The floor roller of a robot vacuum needs a body that holds its bristles and wipers.

Requirements, measured from the roller's axis:
- It carries two bristle strips and two elastomer wipers, alternating, each 132 mm long. Each has a foot 4 mm wide and 2.2 mm high, and a neck up to 2.2 mm wide. The feet start 6.1 mm out, and the working parts begin 10.5 mm out.
- At each end a cap is pressed in by a square plug, 6.08 mm wide at its root and 7 mm long. The cap's disc is 22 mm across and closes the end.
- Bearings are 148 mm apart. If the robot grounds on the roller, 21 N acts at mid-length; the wipers have 1.2 mm of room in their chamber.
- Torque reaches 0.1 N m in a jam, at up to 1,270 rpm.
- Strips are slid in endwise at assembly, without glue.
- 60,000 a year.

Everything the core holds runs straight from end to end, so one constant section does the whole job. It is extruded in ABS and sawn to 132 mm. A mould would need long cores for the undercut slots, and draft that loosens the strips at one end.

The section is 20 mm across, just below the working parts of the strips. Four T-slots stand at right angles. Each has a pocket 4.2 mm wide for the foot and a mouth 2.4 mm wide for the neck. Lips about 1.5 mm thick hold the foot in, and the end caps keep the strips from sliding out.

A 6 mm square bore grips the caps' plugs by up to 0.08 mm at their root and carries the torque.

For bending, I count only the 12 mm round inside the slots. The moment is 21 x 148 / 4 = 777 N mm on 152 mm³, or about 5 MPa. The sag is about 0.7 mm, less than the 1.2 mm of room.

The model, in CadQuery:

```python
"""Roller core."""

import math
import cadquery as cq

CORE_R = 10
CORE_HALF = 66
DRIVE_SQUARE = 6


def polar(r, angle):
    return (r * math.cos(math.radians(angle)), r * math.sin(math.radians(angle)))


def core_profile():
    """Outline of the roller's core, with four T-slots."""
    slot = [(9.9, -1.2), (8.4, -1.2), (8.4, -2.1), (6, -2.1), (6, 2.1), (8.4, 2.1), (8.4, 1.2), (9.9, 1.2)]
    quarter = [complex(*p) for p in slot + [polar(CORE_R, a) for a in range(15, 76, 10)]]
    return [((p * 1j ** k).real, (p * 1j ** k).imag) for k in range(4) for p in quarter]


core = (
    cq.Workplane("XY")
    .polyline(core_profile())
    .close()
    .extrude(CORE_HALF, both=True)
    .cut(cq.Workplane("XY").box(DRIVE_SQUARE, DRIVE_SQUARE, 2 * CORE_HALF))
)

result = core
```
